Chips and coolant can reach a motor's cables through the gap between a robot's cast rib and the motor's cover, and a guard is to shield that gap from behind. From the robot's vertical axis and the floor: the rib's flat face lies 20 mm to the right and has two M6 threads, 245 mm behind the axis, at heights of 536 and 700 mm. The cover begins 62 mm to the right; its back is 188 mm behind the axis, and it reaches from 452 to 718 mm in height. Where the cables enter, a notch leaves its back open as far as 106 mm to the right, up to a height of 506 mm. One of its feet stands 22 mm out from the back, starting 128 mm to the right. It lifts straight up for service and should not be touched by the guard. People may knock against it. One per robot, 1,500 a year.

An angle does the job: one leg lies on the rib, the other stands across the gap. It is laser-cut and bent once from 3 mm S235, then painted. The bend keeps it stiff over its length, so two screws are enough, and 3 mm bears a knock: 300 N on a corner of the wide leg, 90 mm from the bend and carried by about 90 mm of its length, makes 200 MPa, and S235 yields at 235. The four free corners are rounded to 10 mm, because square ones could cut whoever knocks against them.

It runs from 420 to 745 mm in height, 27 mm or more past the cover at both ends, so little splash gets in over or under it. The leg across the gap is 96 mm wide outside: it ends 10 mm past the cover's notch and 12 mm short of the cover's foot. A leg of 38 mm would leave a 4 mm slit and the whole notch open to chips and coolant from straight behind. It also stands about 16 mm behind the cover's back, so the cover can be lifted without undoing the guard.

The leg on the rib is 58.5 mm wide. Its 6.6 mm holes lie 17 mm from its free edge, well away from the bend, and a key reaches them from the side. The guard itself goes on from above: from the right, its wide leg would run into the post under the cover's foot.

CAD program (FreeCAD, mm):

```python
"""Cable guard."""

import math
import FreeCAD as App
import Part
from FreeCAD import Vector

X, Z = Vector(1, 0, 0), Vector(0, 0, 1)
CLEARANCE = {6: 6.6}


def folded(line, z0, z1, t, r):
    """Sheet with one right-angled bend, from +Y to +X: its middle line, width, thickness and inner radius."""
    start, bend, end = [Vector(x, y, z0) for x, y in line]
    h = t / 2
    centre = bend + Vector(h + r, -h - r, 0)
    middle = Vector(-math.sqrt(0.5), math.sqrt(0.5), 0)

    a = Vector(start.x - h, start.y, z0)
    b = Vector(bend.x - h, centre.y, z0)
    c = Vector(centre.x, bend.y + h, z0)
    d = Vector(end.x, end.y + h, z0)
    e = Vector(end.x, end.y - h, z0)
    f = Vector(centre.x, bend.y - h, z0)
    g = Vector(bend.x + h, centre.y, z0)
    k = Vector(start.x + h, start.y, z0)

    edges = [
        Part.LineSegment(a, b).toShape(),
        Part.Arc(b, centre + middle * (r + t), c).toShape(),
        Part.LineSegment(c, d).toShape(),
        Part.LineSegment(d, e).toShape(),
        Part.LineSegment(e, f).toShape(),
        Part.Arc(f, centre + middle * r, g).toShape(),
        Part.LineSegment(g, k).toShape(),
        Part.LineSegment(k, a).toShape(),
    ]
    return Part.Face(Part.Wire(edges)).extrude(Z * (z1 - z0))


SHEET = 3.04
GUARD = [(21.52, -262), (21.52, -205), (116, -205)]  # ends between the cover's notch and its foot
GUARD_CORNER = 10  # people may knock against the free corners
GUARD_SCREWS = [Vector(20 + SHEET, -245, z) for z in (536, 700)]

piece = folded(GUARD, 420, 745, SHEET, 3)
piece = piece.makeFillet(GUARD_CORNER, [e for e in piece.Edges if abs(e.Length - SHEET) < 0.01])  # before the holes, whose seams are as short
holes = [Part.makeCylinder(CLEARANCE[6] / 2, SHEET + 1, p + X * 0.5, -X) for p in GUARD_SCREWS]

result = piece.cut(holes)
Part.show(result)
```
